- Forms the floor and the rear wall of a 21 litre petrol tank on a vibrating machine.
- Outside, the tank is 223 mm from rear to front, 305 mm high and 330 mm long.
- A second sheet, 3 mm thick, forms the top and the front wall. Its top lies over the rear wall's upper edge, and its front wall stands on the floor.
- Two flat end plates, 3 mm each, close the length from outside.
- Outlet: a nipple of 14 mm outside diameter and 8 mm bore under the floor, 40 mm from the tank's rear face and 60 mm from the outer face of one end plate.
- A cross plate supports the floor 130 mm from the rear face.
- The fuel weighs 16 kg. No leaks are allowed. 40 a year.

Every seam on a petrol tank is a possible leak, so I make floor and rear wall from one sheet. A bend then replaces the long seam in the lower rear corner, where fuel always stands. It stands in the lower front corner too, and there a seam remains.

The sheet is 3 mm S235, laser-cut and folded once with an inside radius of 4 mm. It is 324 mm long, the tank's 330 mm less the two end plates.

The floor runs the full 223 mm, so the front wall can stand on it. The rear wall ends 3 mm below the tank's top, where the upper sheet lies over it. Each remaining long seam is thus an edge against a flat face, easy to weld tight.

The outlet is an 8 mm hole, equal to the nipple's bore, so the nipple's end has metal all round to rest on.

The part in CadQuery (millimetres):

```python
"""Fuel tank bottom, drawn at its place on the machine: x points forward, y to the left, z up.

The tank's rear face lies at x = -890, its underside at z = 595,
and the outer face of the end plate nearer the outlet at y = 440.
"""

import cadquery as cq

TANK_T = 3
TANK_R = 4
FUEL_X = (-890, -667)
FUEL_Y = (440, 770)
FUEL_Z = (595, 900)
FUEL_OUTLET = (-850, 500)
FUEL_BORE = 8

(x0, x1), (y0, y1), (z0, z1), t = FUEL_X, FUEL_Y, FUEL_Z, TANK_T

half = (
    cq.Workplane("XZ", origin=(0, y1 - t, 0))
    .polyline([
        (x0, z1 - t),
        (x0, z0),
        (x1, z0),
        (x1, z0 + t),
        (x0 + t, z0 + t),
        (x0 + t, z1 - t),
    ])
    .close()
    .extrude(y1 - y0 - 2 * t)
)
half = half.edges("<X and <Z").fillet(TANK_R + t)
half = half.edges(
    cq.selectors.NearestToPointSelector((x0 + t, (y0 + y1) / 2, z0 + t))
).fillet(TANK_R)

outlet = (
    cq.Workplane("XY", origin=(0, 0, z0 - t))
    .center(*FUEL_OUTLET)
    .circle(FUEL_BORE / 2)
    .extrude(3 * t)
)

result = half.cut(outlet)
```
